This piece hangs a stepper motor under the web inside a hollow axis beam, with the shaft pointing up through the web to a belt pulley. Datum: motor axis at the web's underside; x runs along the beam, towards the idler.

- Motor: 57 mm square, pilot 38.1 × 1.6, four holes for M4 on a 47.14 mm square, flange 5 mm thick. Its 24 mm shaft must end at least 18 mm above the datum.
- Beam: M4 threads at x 39 and 56, y ±21.5, entered from below.
- Belt: pulls towards +x with about 125 N, 13.5 mm above the datum. Motor torque is 1.2 N m.
- Service: motor and mount leave together through an opening below, from x −33 to 67 and 58.4 mm wide, with 6 mm corners.

Two per robot, 600 a year.

The motor has to come out with its mount still on, so the opening sets the outline: 95.5 × 57 mm with 6 mm corners, 0.7 mm clear on each side.

It is a flat 5 mm plate, milled from 6061 in two set-ups. At 5 mm the shaft ends 19 mm above the web's underside, and the M4 motor screws still get about 4 mm of thread. The pilot bore is 38.15 mm with a small lead-in, so it centres the motor and the screws only clamp.

The four fixing holes lie beyond the motor's body, where a key reaches them from below. The belt's pull tips the motor so that the plate's far end presses up against the web, which then supports it. At the weakest section, through the pilot bore, 18.9 × 5 mm is left, and 125 N × 16 mm = 2,000 N mm gives at most about 25 MPa.

The model, in OpenSCAD:

```openscad
// Motor mount. Drawn in the beam's place: the brief's datum lies at x = -229, y = 0, z = 60.

$fn = 96;

SIDES = [-1, 1];
WEB = [60, 64];
RAIL_Y = 21.5;
PULLEY_X = 229;
MOTOR_FACE = 55;
NOTCH_X = -162;
NEMA_23 = [57, 47.14, 38.1];  // flange, screw pitch, pilot diameter
MOTOR_SCREW_D = 4;            // M4, tapped
MOUNT_SCREW_CLEAR = 4.5;      // M4, clearance
MOUNT_SCREW_X = [-190, -173];
CORNER_R = 6;
PILOT_D = NEMA_23[2] + 0.05;
LEAD_IN = 0.4;

thickness = WEB[0] - MOTOR_FACE;
eps = 0.01;


// A rectangle with corners of radius r, extruded along z; x, y and z are [from, to].
module block(x, y, z, r) {
    translate([x[0], y[0], z[0]])
        linear_extrude(z[1] - z[0])
            translate([r, r])
                offset(r = r)
                    square([x[1] - x[0] - 2 * r, y[1] - y[0] - 2 * r]);
}

// A hole through the plate, with an optional chamfer at the motor face.
module hole(x, y, d, lead_in = 0) {
    translate([x, y, MOTOR_FACE]) {
        translate([0, 0, -eps])
            cylinder(d = d, h = thickness + 2 * eps);
        if (lead_in > 0)
            translate([0, 0, -eps])
                cylinder(r1 = d / 2 + lead_in + eps, r2 = d / 2, h = lead_in + eps);
    }
}


difference() {
    // comes out with the motor, through the opening below
    block([-PULLEY_X - 30.5, NOTCH_X - 2], [-NEMA_23[0] / 2, NEMA_23[0] / 2], [MOTOR_FACE, WEB[0]], CORNER_R);

    hole(-PULLEY_X, 0, PILOT_D, LEAD_IN);

    // motor screws
    for (i = SIDES, j = SIDES)
        hole(-PULLEY_X + i * NEMA_23[1] / 2, j * NEMA_23[1] / 2, MOTOR_SCREW_D);

    // mount screws
    for (x = MOUNT_SCREW_X, s = SIDES)
        hole(x, s * RAIL_Y, MOUNT_SCREW_CLEAR);
}
```
